In a worm gear whose thread thickens along its length, play is taken up by shifting the worm up to 4 mm along its axis, 0.03 mm of play for each millimetre; this part holds the worm's two taper roller bearings (40 mm outside, 13.25 mm wide, spanning 32.5 mm from the worm's shoulder) and does the shifting. Measured outward from that shoulder before any shift, the casting offers a 48.5 mm bore from -2.5 mm, which leaves room for the shift inward, and an M50 x 1.5 thread from 10 to 25 mm, then a 7 mm lock nut seats there; all must end within 43 mm. A 28 mm nut on the worm, at 32.5 to 42.5 mm, has radial screws that need a key from outside. The thrust is 1.9 kN either way, in oil, and 600 are needed a year.

Everything here is round about one axis, so the sleeve is turned from C45.

An inner shoulder 6 mm wide separates the two bearing cups. The nut on the worm draws the cones together against it and preloads the pair, which then takes thrust both ways.

Outside, the jobs are split. A plain pilot of 48.46 mm centres the bearings in the casting's bore, and the M50 x 1.5 thread only moves and holds. One turn takes up 1.5 x 0.03 = 0.045 mm of play, so a sixteenth of a turn is about 0.003 mm.

The outer end is 47 mm across, so the lock nut passes over it. It has 16 notches, 4 mm wide and 6 mm deep, cut right through the wall. They take a pin spanner and also let a key reach the radial screws of the nut inside.

CAD program (build123d, mm):

```python
"""Worm sleeve. Its pilot centres the bearings and its thread shifts the worm."""

from build123d import *

BELOW = (Align.CENTER, Align.CENTER, Align.MAX)
FIT = 0.04
TAPER = (17, 40, 13.25)
CUP_SEAT = TAPER[1] - 0.04
SLEEVE_D, SLEEVE_PITCH, SLEEVE_THREAD, SLEEVE_HEAD, SLEEVE_TOP = 50, 1.5, (14, 16.5, 33), 47, 42  # M50 x 1.5: its relief, start and end
SLEEVE_BORE = SLEEVE_D - SLEEVE_PITCH
PAIR_L = 32.5
NOTCHES, NOTCH, NOTCH_DEEP = 16, 4, 6  # for a pin spanner; they also pass a key to the worm nut's radial screws


def level(z):
    return Pos(0, 0, z)


def turn(angle):
    return Rot(0, 0, angle)


def ring(on, circle, count, start=0):
    return [on * turn(start + 360 * k / count) * Pos(circle / 2, 0) for k in range(count)]


def turned(*points):
    """Revolves the outline (r, z) about z; a third number chamfers that corner."""
    with BuildSketch() as outline:
        Polygon([p[:2] for p in points])
        for r, z, size in (p for p in points if len(p) == 3):
            chamfer(outline.vertices().sort_by_distance((r, z, 0))[0], size)
    revolve(Plane.XZ * outline.sketch, Axis.Z)


pilot, major, head, seat, (relief, start, stop) = (SLEEVE_BORE - FIT) / 2, SLEEVE_D / 2, SLEEVE_HEAD / 2, CUP_SEAT / 2, SLEEVE_THREAD
with BuildPart() as sleeve:
    turned((seat, 2, 0.5), (pilot, 2, 0.5), (pilot, relief), (head, relief), (head, start), (major, start), (major, stop, 1), (head, stop), (head, SLEEVE_TOP), (seat + 0.5, SLEEVE_TOP),
           (seat + 0.5, PAIR_L), (seat, PAIR_L - 1), (seat, PAIR_L - TAPER[2]), (seat - 3, PAIR_L - TAPER[2]), (seat - 3, TAPER[2]), (seat, TAPER[2]))
    with Locations(ring(level(SLEEVE_TOP), SLEEVE_HEAD, NOTCHES)):
        Box(3 * NOTCH, NOTCH, NOTCH_DEEP, align=BELOW, mode=Mode.SUBTRACT)

result = sleeve.part
```
